This lid closes the side of a small vacuum switch, keeps its circuit board down and holds its cable. Datum: the case's lower front corner; x rearward, z up; depths count inward from the case's outer face.

- Case opening: a rebate 21.7 x 68.2 mm and 1.2 mm deep, with the upper rear corner bevelled
- Case walls: inner faces at x 1.5 and 22; each has catch slots 5 mm wide at z 22 and 40, whose outer edge is 5.35 mm deep
- Board: its face is 6.7 mm deep; 2 mm pegs stand 1 mm out of it at x 16, z 12 and 53.5
- Cable: 3.5 mm jacket, axis at x 6 and 4.7 mm deep, running from z 50 out of the top; a tug must not reach the solder joints
- The pressure sensor pushes the board outward with up to 4 N
- Fitted once, without screws, on a moving arm at 5 to 50 °C
- 30,000 a year

One moulding does the work of cover, board clamp and cable grip, so the switch closes in a single push. PC-ABS is tough enough for the snaps, as their arms are thin.

Four hooks, 0.75 mm thick, reach 4.3 mm down to their catches. Each bends about 0.39 mm on the way in, a strain of 1.5 x 0.75 x 0.39 / 4.3² = 2.4 %. PC-ABS bears about 2.5 % in a snap fitted once; at 1.05 mm thick the hooks would strain 1.5 x 1.05 x 0.39 / 4.3² = 3.3 %, which is too much. They have 0.15 mm play behind the catch so that the barbs are sure to drop in. The sensor's 4 N acts off centre and loads them unevenly, and thin arms give more under it, so their hold is to be tested.

Two 4.4 mm posts reach down to the board. Their 2.3 mm holes fit over the case's pegs, so they stop the board round each peg. They end level with its face, without preload, so the hooks' play lets it lift 0.15 mm there; the sensor's radial seal allows that.

Near the top a fork straddles the cable. Its slot is 3.1 mm wide for a 3.5 mm jacket, so it pinches the jacket, to take a tug before the solder joints do. It holds by friction alone, over 1.8 mm of the cable's length, so its grip is to be tested with a pull on the cable. A flared mouth leads the cable in.

The 1.2 mm plate lies flush in the rebate with 0.1 mm gap all round.

The model, in build123d:

```python
"""Switch lid. x and z count from the brief's datum; y counts outward from the middle of the case's thickness, so its outer face is at y = 8 and a depth is 8 - y."""

from build123d import *

THICK = 16
BODY_H = 70
SWITCH_L = 23.5
SIDE = THICK / 2
DRAFT = 0.5  # on the mouldings' sides
CATCH_PLAY = 0.15  # behind the snaps' barbs
PANEL_T = 1.2
HOOK_W = 4.4
CASE_WALL, LAMP_L, LAMP_H = 1.5, 5.8, 5
CABLE_AT = (6, 3.3)
CABLE_D = 3.5
SWITCH_SCREWS = [(-4.2, 12), (-4.2, 53.5)]
BOARD_Y = 0.3
BOARD_T = 1
PEG_X = 16
LID_HOOKS = (22, 40)
LID_CATCH = 2.65
CLAMP_Z = 59
CUT = Mode.SUBTRACT


def span(size, middle=0):
    return middle - size / 2, middle + size / 2


def grown(ends, by):
    return ends[0] - by, ends[1] + by


def raise_sketch(outline, axis, start, end, taper=0, mode=Mode.ADD):
    """Extrudes a sketch of (y, z), (x, z) or (x, y) along x, y or z; with a taper it narrows toward its end."""
    plane = {"x": Plane.YZ.offset(start), "y": Plane.XZ.offset(-start), "z": Plane.XY.offset(start)}[axis]
    way = Vector(0, 0, 1 if (end > start) != (axis == "y") else -1)
    features = []
    for face in outline.faces():
        with BuildPart(mode=Mode.PRIVATE) as feature:
            extrude(face, amount=abs(end - start), dir=way)
            if taper:
                draft(feature.faces().filter_by(Axis.Z, reverse=True), Plane((0, 0, 0), z_dir=way), taper)
        features.append(plane * feature.part)
    add(features, mode=mode)


def pad(axis, start, end, u, v, r=0, taper=0, mode=Mode.ADD):
    with BuildSketch() as outline:
        with Locations((sum(u) / 2, sum(v) / 2)):
            Rectangle(u[1] - u[0], v[1] - v[0])
        if r:
            fillet(outline.vertices(), r)
    raise_sketch(outline, axis, start, end, taper, mode)


def pocket(axis, start, end, u, v, r=0, taper=0):
    pad(axis, start, end, u, v, r, taper, CUT)


def boss(axis, start, end, centres, d, taper=0, mode=Mode.ADD):
    with BuildSketch() as outline:
        with Locations(*centres):
            Circle(d / 2)
    raise_sketch(outline, axis, start, end, taper, mode)


def bore(axis, start, end, centres, d, taper=0):
    boss(axis, start, end, centres, d, taper, CUT)


def slot(axis, start, end, a, b, width, taper=0, mode=CUT):
    with BuildSketch() as outline:
        SlotCenterPoint((Vector(a) + Vector(b)) / 2, b, width)
    raise_sketch(outline, axis, start, end, taper, mode)


def profile(axis, start, end, corners, taper=0, mode=Mode.ADD):
    with BuildSketch() as outline:
        Polygon(*corners, align=None)
    raise_sketch(outline, axis, start, end, taper, mode)


def case_outline(inset, x=(0, SWITCH_L), z=(0, BODY_H)):
    """The switch from the side, with the corner that the lamp window takes."""
    (x0, x1), (z0, z1), slack = grown(x, -inset), grown(z, -inset), 0.6 * inset
    return [(x0, z0), (x1, z0), (x1, z1 - LAMP_H + slack), (x1 - LAMP_L + slack, z1), (x0, z1)]


def hook(root, catch, face, slope=0, thick=1.2, barb=0.7, nose=1.3):
    """A snap arm's section as (across, along): it stands on root, and its barb catches at catch, beyond face; with a slope it lets go."""
    out, on = (1 if face > 0 else -1), (1 if catch > root else -1)
    heel, crest = catch - on * 0.35 * slope, catch + on * 0.65 * slope
    return [(face - out * thick, root), (face, root), (face, heel), (face + out * barb, crest), (face + out * barb, crest + on * 0.2),
            (face - out * 0.15, crest + on * nose), (face - out * (thick - 0.2), crest + on * nose)]


inner, reach = SIDE - PANEL_T, SWITCH_L / 2 - CASE_WALL - 0.15
x, mouth = CABLE_AT[0], BOARD_Y + BOARD_T + 0.2
with BuildPart() as lid:
    profile("y", inner, SIDE, case_outline(1))
    for z in LID_HOOKS:
        for face in (-reach, reach):
            profile("z", *span(HOOK_W, z), [(SWITCH_L / 2 + u, y) for u, y in hook(inner, LID_CATCH - CATCH_PLAY, face, 0, 0.75, 0.5, 1.1)])
    pad("y", inner, mouth, span(6.8, x), span(1.8, CLAMP_Z), 0, DRAFT)  # a fork grips the cable's jacket
    slot("z", *span(5, CLAMP_Z), CABLE_AT, (x, 0), CABLE_D - 0.4)
    pocket("y", mouth, mouth + 0.8, span(CABLE_D + 0.5, x), span(8, CLAMP_Z), 0, 30)
    posts = [(PEG_X, z) for _, z in SWITCH_SCREWS]
    boss("y", inner, BOARD_Y + BOARD_T, posts, 4.4, DRAFT)
    bore("y", BOARD_Y + BOARD_T, inner, posts, 2.3, DRAFT)

result = lid.part
```
